- Lifts one corner of a 23 g quadcopter, turning anticlockwise seen from above. 100,000 a year.
- Fits a plain 0.8 mm motor shaft that stands 4.2 mm above the motor's nose; take the top of that nose as z = 0. It must push on and pull off without tools or glue.
- The motor's body, 6 mm across, ends at z −0.4.
- It runs in a guard ring with a bore of 32.8 mm, opening to 33.0 mm just under a lip that ends at z 1.9. The tips must stay below the lip.
- Spokes under it reach z −1.8 near the ring.
- Duty: 5.75 g of lift in hover at about 23,000 rpm, and 0.11 N at full throttle, about 32,000 rpm. The motor is rated at 0.45 mN·m.
- Dry air; the blades sometimes hit things.

The ring sets the diameter: 31 mm leaves about 1 mm at the tips, which at their highest end only 0.04 mm below the lip; moulding can vary by more than that, so measure the first parts there. Four blades of about 27.5 mm pitch at three quarters of their radius (BLADE_PITCH is 32 mm, but BLADE_SLOPE flattens it), up to 5 mm wide seen from above, are sized to hover within the motor's torque; full throttle slightly passes the rating and needs a test.

PA6 is tough enough for knocks and stiff enough to hold the shaft. Injection moulding suits the shape, since the blades do not overlap in plan and two halves release them. They are 0.65 mm thick in the middle, just above the 0.6 mm that our moulders can fill, and thin to about 0.3 mm at the edges.

The bore has three flats, 0.7 mm across, that crush on the 0.8 mm shaft over about 3 mm. A cone below them leads the shaft in. The hub is a 6.7 mm dome with a 0.75 mm wall, cored out round a 2.3 mm boss. The boss ends 0.3 mm above the motor's nose, so it does not rub.

The part in CadQuery (millimetres):

```python
"""Propeller CCW."""

import math
import cadquery as cq

PROP_D = 31
BLADES = 4
BLADE_ROWS = [(2.2, -1.2, 2.4, 0.4), (4.4, -1.25, 3.25, 0.3), (6.7, -1.3, 3.7, 0.3), (9, -1.35, 3.55, 0.4), (11.2, -1.4, 3.1, 0.5), (13.4, -1.4, 2.45, 0.6), (15.7, -1.4, 1.6, 0.7)]
BLADE_PITCH, BLADE_SLOPE, CAMBER = 32, 0.62, 0.08
BLADE_T, BLADE_EDGE = 0.65, 0.35  # polyamide fills from 0.6
HUB_R, HUB_SKIRT, HUB_WALL, BUTTON_R, HUB_H = 3.35, 3, 0.75, 1.65, 5.4  # heights and wall
BOSS_R, HUB_BORE, HUB_GRIP, BORE_TOP = 1.15, 0.9, 0.7, 4.2  # three flats in the bore crush on the 0.8 mm shaft


def blade_line(row, hand):
    """Trailing edge, crown and leading edge of a blade section's middle line, as y, z; and its upright thickness."""
    r, back, front, z = row
    slope, chord = BLADE_SLOPE * math.tanh(BLADE_PITCH / (2 * math.pi * r) / BLADE_SLOPE), front - back
    line = [(back, z), (back + chord / 2, z + chord * (slope / 2 + CAMBER)), (front, z + chord * slope)]
    return [(hand * y, z) for y, z in line], BLADE_T * math.hypot(1, slope)


def propeller(hand):
    sections = []
    for row in BLADE_ROWS:
        line, thick = blade_line(row, hand)
        upper, lower = ([(y, z + side * t / 2) for (y, z), t in zip(line, (BLADE_EDGE, thick, BLADE_EDGE))] for side in (1, -1))
        section = (
            cq.Workplane("YZ", origin=(row[0], 0, 0))
            .moveTo(*upper[0])
            .threePointArc(upper[1], upper[2])
            .lineTo(*lower[2])
            .threePointArc(lower[1], lower[0])
            .close()
        )
        sections.append(section.val())
    blade = cq.Workplane(obj=cq.Solid.makeLoft(sections))
    blade = blade.intersect(cq.Workplane("XY").cylinder(2 * HUB_H, PROP_D / 2))

    inner, neck = HUB_R - HUB_WALL, HUB_H - 0.8
    # the dome leaves the skirt leaning in by 0.1 in 1
    run, rise = BUTTON_R + 0.15 - HUB_R, neck - HUB_SKIRT
    dome_r = math.hypot(run, rise) / (2 * math.sin(math.atan2(rise, run) - math.atan2(1, -0.1)))
    part = (  # domed hub and its button
        cq.Workplane("XZ")
        .moveTo(0, 0)
        .lineTo(HUB_R, 0)
        .lineTo(HUB_R, HUB_SKIRT)
        .radiusArc((BUTTON_R + 0.15, neck), -dome_r)
        .lineTo(BUTTON_R, neck)
        .radiusArc((BUTTON_R - 0.55, HUB_H - 0.2), -0.65)
        .lineTo(1, HUB_H - 0.2)
        .lineTo(0.8, HUB_H)
        .lineTo(0, HUB_H)
        .close()
        .revolve(360, (0, 0, 0), (0, 1, 0))
    )
    for i in range(BLADES):
        part = part.union(blade.rotate((0, 0, 0), (0, 0, 1), i * 360 / BLADES))

    core = (  # cored out round the shaft's boss
        cq.Workplane("XZ")
        .polyline([(BOSS_R + 0.5, neck - HUB_WALL), (BOSS_R + 0.08, neck - HUB_WALL), (BOSS_R, 0.3), (HUB_BORE / 2 + 0.1, 0.3), (HUB_GRIP / 2 - 0.05, 1.3), (0, 1.3), (0, 0),
                   (inner, 0), (inner - 0.05, HUB_SKIRT)])
        .radiusArc((BOSS_R + 0.5, neck - HUB_WALL), -0.95)
        .close()
        .revolve(360, (0, 0, 0), (0, 1, 0))
    )
    bore = (
        cq.Workplane("XY")
        .circle(HUB_BORE / 2)
        .extrude(BORE_TOP)
        .intersect(cq.Workplane("XY").polygon(3, 2 * HUB_GRIP).extrude(BORE_TOP))
    )
    return part.cut(core).cut(bore)


result = propeller(1)
```
